A thin plastic guard covers the left flank of a robotic mower, and this part joins it to a 25 mm steel frame tube (1,500 a year). With x astern, y outward from the machine's centre plane and z up from the ground, the tube's axis runs at y 474.5, z 78, straight from x −159 to 57; the guard's outer face has plan corners at (−346, 362), (−322, 412), (−221, 498), (108, 498) and (178, 458), with a 3 mm wall. Two M6 screws sit at x −158 and 39, z 99, in wells whose backs lie at y 490, and three M5 screws at (−332, 392, 90), (−251, 472, 92) and (140, 480, 95) on the outer face; the guard weighs about 0.3 kg, shakes at up to 5 g, and everything gets wet.

The tube's outer face lies at 474.5 + 12.5 = 487 and the wells end at 490, so a 3 mm strip fills the gap exactly and can be welded along the tube. I cut it from S235 by laser and bend it three times, by about 24°, 40° and 30°, to lie behind the guard's facets. The inner bend radius is 4 mm. Powder coat follows the welding.

The strip is 36 mm high, from z 74 to 110. That covers the tube's contact line at 78 and all five screws. The M6 holes at z 99 keep their nuts above the tube, whose top is at 90.5.

The foremost screw sits about 195 mm from the end of the tube's straight run. If the whole shaking guard, 0.3 × 5 × 9.81 = 15 N, hung on it, the stress would be 15 × 195 / ((36 − 6.6) × 3² / 6) = 66 MPa, well inside S235; the 6.6 is the M6 hole at x −158, which lies in the section where the strip leaves the tube. Holes are 6.6 and 5.5 mm, and each end runs 13 mm past its last hole.

The model, in CadQuery:

```python
"""Left guard strap. Welded to the frame tube; the guard is bolted to it.

It is drawn with y outward and mirrored at the end, so the finished strap lies at negative y.
"""

import cadquery as cq

UP = cq.Vector(0, 0, 1)
WALL = 3
GUARD_Y = 498  # outer face
GUARD_PLAN = [(-346, 362), (-322, 412), (-221, GUARD_Y), (108, GUARD_Y), (178, 458)]
GUARD_SCREW_Z, GUARD_SCREW_X, GUARD_WELL = 99, (-158, 39), 5
GUARD_END_SCREWS = [(0, 0.6, 90), (1, 0.7, 92), (3, 0.45, 95)]  # facet, share of its length, height
STRAP_T, STRAP_Z = 3, (74, 110)
BEND_R = 4  # inside the bends


def wall(p, q):
    """An upright plane through the line p to q, facing outward; its x runs from p to q, its y down."""
    way = (cq.Vector(*q) - cq.Vector(*p)).normalized()
    return cq.Plane(origin=(*p, 0), xDir=way, normal=UP.cross(way))


def corner(a, b, depth_a, depth_b):
    """Where two walls meet in plan, each moved inward by its depth."""
    start = a.origin - a.zDir * depth_a
    along = (-depth_b - (start - b.origin).dot(b.zDir)) / a.xDir.dot(b.zDir)
    return start + a.xDir * along


GUARD_FACETS = [wall(p, q) for p, q in zip(GUARD_PLAN, GUARD_PLAN[1:])]
lengths = [(cq.Vector(*q) - cq.Vector(*p)).Length for p, q in zip(GUARD_PLAN, GUARD_PLAN[1:])]
depths = [WALL, WALL, GUARD_WELL + WALL, WALL]

# The strap ends 13 beyond its first and last screws
first = GUARD_END_SCREWS[0][1] * lengths[0] - 13
last = GUARD_END_SCREWS[2][1] * lengths[3] + 13


def strap_line(inset):
    """The strap's plan line, so far in from its outer face."""
    d = [depth + inset for depth in depths]
    points = [GUARD_FACETS[0].toWorldCoords((first, 0, -d[0]))]
    points += [corner(GUARD_FACETS[i], GUARD_FACETS[i + 1], d[i], d[i + 1]) for i in range(3)]
    points.append(GUARD_FACETS[3].toWorldCoords((last, 0, -d[3])))
    return [(p.x, p.y) for p in points]


outer, inner = strap_line(0), strap_line(STRAP_T)
strap = (
    cq.Workplane("XY", origin=(0, 0, STRAP_Z[0]))
    .polyline(outer + inner[::-1])
    .close()
    .extrude(STRAP_Z[1] - STRAP_Z[0])
)
for line, radius in ((outer, BEND_R + STRAP_T), (inner, BEND_R)):
    for x, y in line[1:-1]:
        bend = cq.selectors.NearestToPointSelector((x, y, sum(STRAP_Z) / 2))
        strap = strap.edges(bend).fillet(radius)

# Screw holes: facet, distance along it, height, diameter
holes = [(2, x - GUARD_PLAN[2][0], GUARD_SCREW_Z, 6.6) for x in GUARD_SCREW_X]
holes += [(k, share * lengths[k], z, 5.5) for k, share, z in GUARD_END_SCREWS]
for k, along, z, d in holes:
    drill = (
        cq.Workplane(GUARD_FACETS[k])
        .workplane(offset=-depths[k])
        .moveTo(along, -z)
        .circle(d / 2)
        .extrude(STRAP_T + 1, both=True)
    )
    strap = strap.cut(drill)

result = strap.mirror("XZ")
```
